- On the cross shaft of a lift, a belt pulley must not rub against the bearing beside it. This part keeps them apart.
- Shaft: 25 mm, turning at up to 150 rpm both ways.
- Bearing: 6005, inner ring 32 mm over its outside, outer ring from 32.6 mm.
- From the bearing's outer face as datum, the pulley's flat side starts at 5.5 mm.
- The pulley's key begins 9.5 mm from the datum.
- Axial force is only the belt's drift; the end washer seats on the shaft and clamps nothing.
- It slides on by hand after the bearing. The yearly number is 120.

Length is set by the gap: 5.5 mm. What remains is how the ring sits on the shaft and which part of the bearing it touches.

It may press only on the inner ring, which ends at 32 mm, so the outside is 31 mm. At 32.6 it would already brake against the stationary ring. The bore of 25.2 mm slides over the 25 mm shaft by hand, and its 0.1 mm of play all round can't bring the outside beyond the inner ring. The ring ends 4 mm short of the key, so it needs no keyway.

The wall is 2.9 mm. I turn it from C45: a steel ring wears little between two steel faces, and both ends are faced square in the lathe.

The model, in CadQuery:

```python
"""Pulley spacer."""

import cadquery as cq

COVER_T = 1.5
MAST_HALF = 418
COLUMN_W = 110
COLUMN_X = MAST_HALF - COLUMN_W + COVER_T
BELT_X = 46
PILLOW_X = 312
PILLOW_T = 20
PULLEY_W = 36

SPACER_L = COLUMN_X + BELT_X - PULLEY_W / 2 - PILLOW_X - PILLOW_T

result = cq.Workplane("XY").circle(31 / 2).circle(25.2 / 2).extrude(SPACER_L)
```
